This part closes the underside of a removable plate magazine, keeps its two sliding latches in and stands on the rotor. Datum: magazine middle, z = 0 on the rotor.
- The foot above it has its back at x = -49, sides at y = ±72 and front at x = 77, with corners cut from (77, ±40) to (53, ±72). It has M3 threads at (-44.7, ±67.7) and (47.8, ±42).
- The latches slide at z = 3 mm; each presses down with 70 N along one side, also while the magazine is carried.
- Plates, 85.48 (x) by 127.76 mm, rise through the rotor's 87.4 x 129.8 mm port and must not catch.
- Fingers reach in at the front, 50 mm wide.
- Two 5 mm pins with 2 mm noses, at (68, ±41), locate the foot. A 9 mm tappet rises at (69, 0).
- Magnets in the rotor at (-34, ±70) must hold the magazine down.
- An optical sensor looks up at (68, 20).
- Spills, ethanol. 600 a year.

Magnets must hold this plate and spills must not rust it, which points to ferritic stainless 430. It is laser-cut from 3 mm sheet, the thickness that puts the latches at their height, then countersunk, tumbled and passivated.

The outline is that of the foot. The port is 87.8 x 130.2 mm, 0.2 mm wider on each side than the rotor's, so a rising plate meets no ledge. At the front a notch 56 mm wide lets fingers follow a plate down.

Beside the port, strips 6.9 mm wide carry the latches. When the magazine hangs from a hand, a strip spans about 92 mm between screws and sees (70 x 92 / 8) / (6.9 x 3² / 6) = 78 MPa, well below yield.

The pin holes are 5.4 mm, so the foot above does the locating. Below they open to 9 mm, and a pin's nose still finds its way in when the magazine is 3.5 mm off. The tappet has a 9.5 mm hole. Four M3 screws are countersunk, so the sole lies flat. The spot at (68, 20) stays whole for the sensor.

The part in CadQuery (millimetres):

```python
"""Magazine sole."""

import cadquery as cq

CLEAR = {3: 3.4, 4: 4.5, 5: 5.5, 6: 6.6, 8: 9}
SINK = 2.24  # a countersunk head, in screw diameters
SOLE_T, SOLE_PORT, SOLE_SCREWS = 3, (87.8, 130.2), [(x, k * y) for x, y in ((-44.7, 67.7), (47.8, 42)) for k in (-1, 1)]
SLANT = 3 / 4
TAPPET_X = 69
TAPPET_D = 9
MAG_BACK = -49
MAG_SIDE = 72
NOSE_X = 77
NOSE_Y = 40
WELL = (53.3, 56)
SEAT_PINS = [(68, -41), (68, 41)]
SEAT_PIN = (5, 20)
DOWN = cq.Plane(origin=(0, 0, 0), xDir=(1, 0, 0), normal=(0, 0, -1))


def foot(height):
    """A plate in the outline that the foot and the sole share, with the well for the fingers."""
    half = [(MAG_BACK, MAG_SIDE), (NOSE_X - SLANT * (MAG_SIDE - NOSE_Y), MAG_SIDE), (NOSE_X, NOSE_Y)]
    well = cq.Workplane("XY").box(*WELL, height, centered=(False, True, False)).edges("|Z").fillet(3.2)
    return (
        cq.Workplane("XY")
        .polyline([(x, -y) for x, y in half] + half[::-1])
        .close()
        .extrude(height)
        .edges("|Z")
        .edges("not <X")
        .fillet(3)
        .edges("|Z and <X")
        .fillet(0.8)
        .cut(well)
    )


port = cq.Workplane("XY").rect(*SOLE_PORT).extrude(SOLE_T).edges("|Z").fillet(3.5)

sole = (
    foot(SOLE_T)
    .cut(port)
    .copyWorkplane(cq.Workplane(DOWN))
    .pushPoints(SOLE_SCREWS)
    .cskHole(CLEAR[3], SINK * 3, 90)
    .pushPoints(SEAT_PINS)
    .cskHole(SEAT_PIN[0] + 0.4, SEAT_PIN[0] + 4, 90)
    .pushPoints([(TAPPET_X, 0)])
    .hole(TAPPET_D + 0.5)
)

result = sole
```
